Beneath the goods in a nitrogen-filled cabinet lies a gas-tight floor, which also ties the walls to the wheels. It fits between side walls 1,197.6 apart, and between a front rail and a back panel 604.4 apart; all four are welded to it. Two channels, 74 wide and 43.8 deep, run across under it, centred 39.4 and 516.8 behind its front face, with their undersides 45 below the floor's top surface. Each carries two casters, 480 either side of the middle, loaded with up to 3.3 kN each. An M12 earth terminal comes through the right wall 17 below the top surface and 308.8 behind the front face, and must stay outside the sealed space. Yearly need: 400.

Tightness and a stiff joint to the channels decide this piece. It is a pan of 1.2 mm S235, laser cut and folded, with its flat web upward, so the store's bottom has no joint across it.

All four flanges turn down 45 mm. They give the walls and back broad faces to weld to, and they end level with the channels' undersides, since 43.8 + 1.2 = 45. The front rail is open behind and meets the front flange only along the flange's foot and its top bend, so it takes a TIG seam at each. The web closes the top of each channel, so the two make a box beam over the casters.

The corners are relieved by 3 mm for folding and then TIG welded shut, because gas would leak there.

The earth terminal passes through the right flange, below the web, so it needs no seal. Its hole is 14 mm, 2 more than the thread, to absorb the scatter of folding and welding. The piece is powder coated after welding. The flange's inner face is masked over a 22 mm circle round the earth hole, since the terminal's nut makes its contact there and the coat would insulate it. After coating, a bead of sealant runs along the web's four edges, because the laps on the walls and back are only spot welded and would leak.

CAD program (CadQuery, mm):

```python
"""Floor. Upside down: the origin is the middle of its top surface, z points down and y to the front.
The earth terminal passes through its flange, below the sealed store."""

import cadquery as cq

T = 1.2
RELIEF = 3
SEAM = 0.2
CLEAR = {3: 3.4, 4: 4.5, 8: 9, 12: 13, 20: 21}
WIDTH = 1200
DEPTH = 640
BASE = 100
FACE = 32  # the front rail's depth, less one sheet thickness
FLOOR_FLANGE = 45
HALF = WIDTH / 2
WALL, REAR, FLOOR = HALF - T, DEPTH - 2 * T, BASE + FLOOR_FLANGE
DECK_Y = (FACE + T + REAR) / 2
EARTH_Y = 342
EARTH_Z = 128
EARTH_THREAD = 12


def pan_wall(length, depth):
    """One wall of a pan, along y, its outside on x = 0."""
    end = length / 2
    wall = (
        cq.Workplane("XZ")
        .moveTo(-RELIEF, 0)
        .lineTo(-2 * T, 0)
        .tangentArcPoint((0, 2 * T), relative=False)
        .lineTo(0, depth)
        .lineTo(-T, depth)
        .lineTo(-T, 2 * T)
        .tangentArcPoint((-2 * T, T), relative=False)
        .lineTo(-RELIEF, T)
        .close()
        .extrude(end - T - SEAM, both=True)
    )
    corners = (
        cq.Workplane("XY")
        .pushPoints([(0, end), (0, -end)])
        .box(2 * RELIEF, 2 * RELIEF, 2 * RELIEF)
    )
    return wall.cut(corners)


def pan(length, width, depth):
    """A pan with its web on z = 0, and relieved corners."""
    part = cq.Workplane("XY").box(
        length - 2 * RELIEF, width - 2 * RELIEF, T, centered=(True, True, False)
    )
    for i in range(4):
        span, run = (width, length) if i % 2 else (length, width)
        wall = pan_wall(run, depth).translate((span / 2, 0, 0))
        part = part.union(wall.rotate((0, 0, 0), (0, 0, 1), 90 * i))
    return part


earth_hole = (
    cq.Workplane("YZ", origin=(WALL, DECK_Y - EARTH_Y, FLOOR - EARTH_Z))
    .circle((CLEAR[EARTH_THREAD] + 1) / 2)
    .extrude(-T)
)

result = pan(2 * WALL, REAR - FACE - T, FLOOR_FLANGE).cut(earth_hole)
```
